A stove door is held by a roller on a sprung lever, which the user presses down to open. Design the lever. Datum: its pivot, with the nose toward the door; sideways distances count from its inner face.

- Pivot: a hub with a 14 mm spigot, welded in.
- Roller, 18 mm across: on a pin held by an M4 screw, 100 mm ahead, on the outer face. The door's hook comes in above it.
- Spring post, 5 mm spigot: 52 mm behind.
- A fixed bush, 9.9 mm across, 32 mm behind the pivot, must limit the swing to 12°.
- The wooden handle lies outside a side panel, 27 to 65 mm out, centred 100 mm ahead and 25 mm below. Its mortise is 5.2 mm high, 16 mm between its round ends' centres and 25 mm deep, with an M4 screw 16 mm in.
- A hand may press with 150 N against the stop.
- Hot, behind panels. 1,500 a year.

All the pivots lie on one line and only the handle is off it, so a single laser-cut plate with one bent tab does the job. It is 5 mm S235, 26 mm wide with round ends.

At the nose a 16 mm wide tab drops below the lever and turns outward to 52 mm. It passes under the roller, clear of the hook, and fills the handle's mortise. Its worst load is 150 N at the handle's outer end, 62.5 mm from the plate's middle: 9,375 / (16 × 5² / 6) = 141 MPa, against 235.

The stop is a curved slot round the fixed bush, 10.4 mm wide. Its centre line spans 11.2°, and the play on the bush makes up the rest of the 12°. It needs no separate stop pieces.

The holes for hub and post are 0.2 mm over their spigots, for welding. Those for the roller's pin and the handle are tapped M4, so no nuts are needed behind the lever.

CAD program (CadQuery, mm):

```python
"""Latch lever."""

import math

import cadquery as cq

STOP_R = 32
LEVER_T = 5
LEVER_W = 26
LEVER_SWING = 12
CATCH_R, TAIL_R, LEVER_BORE, TAB_W, TAB_DROP, TAB_L = 100, 52, 10, 16, 25, 52
POST_SPIGOT = 5
HUB_SPIGOT = 14
HANDLE_SLOT_DEPTH = 25
HANDLE_SCREW = 16


def polar(r, angle):
    """The point at radius r and angle, in degrees."""
    return r * math.cos(math.radians(angle)), r * math.sin(math.radians(angle))


low, half = -TAB_DROP - LEVER_T / 2, LEVER_SWING / 2 - 0.4  # the stop slot's play makes up the rest of the swing
bend = 2 * LEVER_T  # outside radius of the fold

tab = (
    cq.Workplane("XZ", origin=(0, -CATCH_R, 0))
    .moveTo(0, 0)
    .lineTo(0, low + bend)
    .tangentArcPoint((bend, low), relative=False)
    .lineTo(TAB_L, low)
    .lineTo(TAB_L, low + LEVER_T)
    .lineTo(bend, low + LEVER_T)
    .tangentArcPoint((LEVER_T, low + bend), relative=False)
    .lineTo(LEVER_T, 0)
    .close()
    .extrude(TAB_W / 2, both=True)
)

lever = (
    cq.Workplane("YZ")
    .moveTo((TAIL_R - CATCH_R) / 2, 0)
    .slot2D(CATCH_R + TAIL_R + LEVER_W, LEVER_W)
    .extrude(LEVER_T)
    .union(tab)
)

# hub, catch and tail holes
lever = (
    lever.copyWorkplane(cq.Workplane("YZ"))
    .pushPoints([(0, 0)])
    .circle(HUB_SPIGOT / 2 + 0.1)
    .cutBlind(LEVER_T)
    .pushPoints([(-CATCH_R, 0)])
    .circle(4 / 2)  # M4
    .cutBlind(LEVER_T)
    .pushPoints([(TAIL_R, 0)])
    .circle(POST_SPIGOT / 2 + 0.1)
    .cutBlind(LEVER_T)
)

# stop slot
slot_r = (LEVER_BORE + 0.4) / 2
end_x, end_y = polar(STOP_R, half)
cap_x, cap_y = polar(slot_r, half + 90)
stop_slot = (
    cq.Workplane("YZ")
    .moveTo(*polar(STOP_R + slot_r, -half))
    .threePointArc((STOP_R + slot_r, 0), polar(STOP_R + slot_r, half))
    .threePointArc((end_x + cap_x, end_y + cap_y), polar(STOP_R - slot_r, half))
    .threePointArc((STOP_R - slot_r, 0), polar(STOP_R - slot_r, -half))
    .threePointArc((end_x + cap_x, -end_y - cap_y), polar(STOP_R + slot_r, -half))
    .close()
    .extrude(LEVER_T)
)

handle_hole = (
    cq.Workplane("XY", origin=(0, 0, low))
    .moveTo(TAB_L - HANDLE_SLOT_DEPTH + HANDLE_SCREW, -CATCH_R)
    .circle(4 / 2)  # M4
    .extrude(LEVER_T)
)

result = lever.cut(stop_slot).cut(handle_hole)
```
